Wire shelves in a vacuum drying oven slide in and out on ledges along the chamber's side walls.

- The chamber is 300 mm wide inside. The shelf is 295 mm wide, and its outer frame is a 6 mm round rod.
- Pushed home, the shelf lies from 4.5 to 279.5 mm in front of the back wall.
- Near one ledge a nut stands 7 mm out from the back wall. The door gasket begins 303 mm in front of that wall.
- Both shelves may stand stacked on one pair of ledges, with both 15 kg trays on top. With 1 kg for the shelves, a ledge carries 31 x 9.81 / 2 = 152 N.
- It works in water vapour and ethanol. With the chamber at 150 °C, the wall that carries it reaches 210 °C under the heaters. It must not rust or shed paint, and hands wipe round it with alcohol.
- It is welded to a flat wall of stainless steel 304.
- Four go into each oven: 4,800 a year.

A plain folded angle does this job: one leg for the weld, one for the shelf. It is cut from 1.5 mm 304, cleared of burrs, folded and left bare, so there is no coating to shed.

Both legs are 15 mm. The shelf's rod touches the ledge 5.5 mm from the wall, so even a shelf pushed 2.5 mm to one side stays well on. Even then, spread along the ledge, the load bends it little: 152 x 8 / (264 x 1.5² / 6) = 12 MPa.

The welded leg hangs down. Turned up, it would take 1.5 of the 2.5 mm beside the shelf. The bend's outer radius is 3 mm, so the rod runs on the flat.

The ledge is 264 mm long and ends about 20 mm short of the back wall, clear of the nut. It supports most of the shelf's depth. Its two free corners are rounded to 4 mm, for the hands that wipe there.

The model, in build123d:

```python
"""Shelf ledge. The side wall is at x = 0 and the shelf runs on z = 0; y = 0 is the ledge's middle, 152.5 mm in front of the back wall."""

from build123d import *

LEDGE = 15
LEDGE_T = 1.5
LEDGE_L = 264


def strip(points, t, r, plane=Plane.XZ):
    """The section of a folded strip along its middle line, r inside the bends."""
    with BuildSketch(plane) as outline:
        with BuildLine():
            FilletPolyline(*points, radius=r + t / 2)
        trace(line_width=t)
    return outline.sketch


t = LEDGE_T
with BuildPart() as ledge:
    extrude(strip([(t / 2, -LEDGE), (t / 2, -t / 2), (LEDGE, -t / 2)], t, t), amount=LEDGE_L / 2, both=True)
    fillet(ledge.edges().filter_by(Axis.Z).group_by(Axis.X)[-1], 4)

result = ledge.part
```
